In a CNC rotary table, this ring clamps the main bearing into the housing and closes the front against coolant. Distances run forward from the bearing's front face, in mm.
- Bearing: outer ring 100 across, inner ring about 84, roller pitch circle 84.2. Only the outer ring may be touched.
- Housing: bore 120 from 0.5 to 8.7, then a recess 145.4 across up to the front face at 16. The recess floor can be tapped.
- The spindle, 90 across, turns inside, with a 90 × 110 × 8 lip seal to be held.
- The faceplate turns in front, its back at 19. A groove in it, 108 to 118 across and 2.5 deep, is there for a coolant guard.
- Tipping of 410 N m, from a pull 55 off centre, must not lift the bearing.
- Oil behind, coolant and chips in front, IP65.
- Quantity: 1,000 a year.

Tipping sets the clamping force: roughly 4 × 410 / 0.0842 + 410 / 0.055 = 27 kN. Six M5 screws of class 12.9 at 8 N m give 6 × 8 / (0.17 × 0.005) = 56 kN. Each head then presses with 9.4 kN on 33 mm², or 285 MPa, which 42CrMo4 bears easily. The ring is turned from tube.

A nose from 92 to 99 mm across bears on the outer ring only. The 9 mm flange stops 0.3 mm short of the housing, so all the screw force reaches the bearing. The screw heads are sunk 5.4 mm, clear of the faceplate. An O-ring on the 120 mm spigot closes the joint, and two M6 threads in the flange let screws push the ring off again.

The lip seal sits in a 110 mm bore. Round it a lip 116.5 mm across stands 2.5 mm forward into the faceplate's groove, with 1 mm at its tip. Coolant has to turn round this lip before it reaches the seal.

The part in build123d (millimetres):

```python
"""Front ring. z runs back from the flange's front face; the bearing's front face is at z = 18."""

from collections import namedtuple
from math import cos, radians, sin
from build123d import *

Thread = namedtuple("Thread", "d pitch drill clear", defaults=[None])
M5 = Thread(5, 0.8, 4.2, 5.5)
M6 = Thread(6, 1, 5, 6.6)
Holes = namedtuple("Holes", "at size mouth end kind", defaults=["drill"])
SINK = 2.24  # head of an ISO 10642 screw, in diameters
RUN_OUT = 3  # pitches of drilled hole under a blind thread


def polar(r, angle):
    return r * cos(radians(angle)), r * sin(radians(angle))


def circle(d, count, start=0):
    return [polar(d / 2, start + 360 * k / count) for k in range(count)]


SLIP = 0.06
LEAD_IN = 0.8
GROOVE_W = 3.2
STATIC = 2
MAZE_DEPTH = 2.5
MAZE_LIP_D = 116.5
BEARING_Y = 48
HEAD_D = 90
FRONT_SEAL = (HEAD_D, 110, 8)
SEAL_SUNK = 0.5
RING_Y, RING_D, RING_T, RING_SEAT = 30, 145, 9, 5.4
RING_SPIGOT_D, RING_SPIGOT_END, RING_NOSE_D, RING_BORE, RING_GROOVE = 120, 17, 99, 92, 12.3
RING_L = BEARING_Y - RING_Y
RING_SCREWS = circle(130, 6)
RING_HOLES = [Holes(RING_SCREWS, M5.clear, 0, RING_T, "through"), Holes(RING_SCREWS, 9.5, 0, RING_SEAT, "flat"),
              Holes(circle(130, 2, -21), M6, 0, RING_T, "through")]


def rod(d, z0, z1, mode=Mode.ADD):
    with Locations((0, 0, (z0 + z1) / 2)):
        Cylinder(d / 2, abs(z1 - z0), mode=mode)


def bore(d, z0, z1):
    rod(d, z0, z1, Mode.SUBTRACT)


def groove(inner, outer, z, width=GROOVE_W):
    add(washer(inner, outer, width).moved(Pos(0, 0, z)), mode=Mode.SUBTRACT)


def drill(rows, face=Plane.XY):
    for at, size, mouth, end, kind in rows:
        way = 1 if end > mouth else -1
        with Locations(*[face.location * Pos(*p) for p in at]):
            if kind == "sink":
                bore(size.clear, mouth, end)
                with Locations(Plane((0, 0, mouth), z_dir=(0, 0, way))):
                    Cone(SINK * size.d / 2, 0, SINK * size.d / 2, align=(Align.CENTER, Align.CENTER, Align.MIN), mode=Mode.SUBTRACT)
            elif isinstance(size, Thread):
                bore(size.d, mouth, end)
                if kind != "through":
                    bore(size.drill, end, end + way * RUN_OUT * size.pitch)
            else:
                bore(size, mouth, end)


def rims(part, *places, face=Plane.XY):
    """The round edges at each (diameter, z)."""
    return [e for e in part.edges().filter_by(GeomType.CIRCLE) for d, z in places
            if abs(2 * e.radius - d) < 0.15 and abs(face.to_local_coords(e.arc_center).Z - z) < 0.01]


def washer(inner, outer, thick):
    with BuildPart() as ring:
        rod(outer, 0, thick)
        bore(inner, 0, thick)
    return ring.part


with BuildPart() as ring:
    for d, end in ((RING_D, RING_T), (RING_SPIGOT_D - SLIP, RING_SPIGOT_END), (RING_NOSE_D, RING_L)):
        rod(d, 0, end)
    rod(MAZE_LIP_D, -MAZE_DEPTH, 0)
    bore(RING_BORE, 0, RING_L)
    bore(FRONT_SEAL[1], -MAZE_DEPTH, FRONT_SEAL[2] + SEAL_SUNK)
    chamfer(rims(ring, (RING_D, 0), (FRONT_SEAL[1], -MAZE_DEPTH), (RING_SPIGOT_D, RING_SPIGOT_END)), LEAD_IN)
    groove(RING_SPIGOT_D - 2 * STATIC, RING_SPIGOT_D, RING_GROOVE)
    drill(RING_HOLES)

result = ring.part
```
